Behind a gearbox, a rubber stop catches a falling simulator deck. Its seat plate rests on two supports: an upright cheek, already fixed, and this piece. Distances run sideways from the cheek's inner face and up from the top of a frame tube.

- Foot: on that tube, which is 50 mm wide.
- Top: the seat plate's underside, 110 mm up; the plate reaches 64 mm from the cheek.
- The piece leans forward 9°, parallel to a sheet guard on its rear face. The guard needs an M5 fixing 37 mm out and 10 mm up the slope.
- The stop pushes down with 13 kN, 39 mm out. The cheek can be joined along the piece's edge and takes bending fore and aft.
- A sensor and its plate need the room beyond 35 mm out, from 30 to 66 mm up, and beyond 45 mm lower down.
- 60 a year, indoors.

The sensor takes the room right under the load, so the support has to step round it. A flat profile does this in one laser cut: 10 mm S355, 110 mm long.

The foot is 43 mm wide, enough to hold the guard's M5 thread. Above it the edge draws in to a 32 mm waist, 3 mm clear of the sensor's plate. A 45° haunch then widens it to a 62 mm head, which supports nearly the full width of the seat plate.

The waist decides the material. The load passes 23 mm from its middle. Taken alone, it bears 13,000 / 320 = 41 MPa in compression and 13,000 × 23 / 1,707 = 175 MPa in bending, 216 in all. S235 would have almost nothing left. The straight edge lies along the cheek, where a weld passes on the fore-and-aft bending.

The model, in FreeCAD:

```python
"""Buffer stay, drawn flat. The cheek's inner face lies at x = -8, and the stay runs from it toward -x; y runs up the slope from the foot, z back toward the guard. Its waist leaves the sensor free."""

import math
import FreeCAD as App
import Part
from FreeCAD import Vector

PIVOT_Z = 230
PAD_T = 3
SHEET_T = 2
RAIL = 50
FRAME_Z = PAD_T + SHEET_T
FRAME_TOP = FRAME_Z + RAIL
HEAD_T = 10
YOKE_H = 45
PIVOT_PLATE_T = 10
PIVOT_PLATE_Z = PIVOT_Z - YOKE_H - PIVOT_PLATE_T
HEAD_Z = PIVOT_PLATE_Z - HEAD_T
RIB_T = 8
GUARD_LEAN = 9
GUARD_SCREW_X, GUARD_SCREW_UP = -45, 10  # at the foot of the face, into the buffer's stay
STAY_T, STAY_W, STAY_FOOT, STAY_HEAD = 10, 32, 43, 62
STAY_L = (HEAD_Z - FRAME_TOP - STAY_T * math.sin(math.radians(GUARD_LEAN))) / math.cos(math.radians(GUARD_LEAN))

STAY_HOLE = (GUARD_SCREW_X, GUARD_SCREW_UP)

waist, foot, head = (-RIB_T - width for width in (STAY_W, STAY_FOOT, STAY_HEAD))
points = [(foot, 0), (-RIB_T, 0), (-RIB_T, STAY_L), (head, STAY_L), (head, STAY_L - 10), (waist, STAY_L - 40), (waist, 28), (foot, 17)]
outline = Part.makePolygon([Vector(x, y, 0) for x, y in points + points[:1]])
stay = Part.Face(outline).extrude(Vector(0, 0, STAY_T))
stay = stay.cut(Part.makeCylinder(5 / 2, STAY_T + 2, Vector(*STAY_HOLE, -1)))  # tapped M5

result = stay
Part.show(result)
```
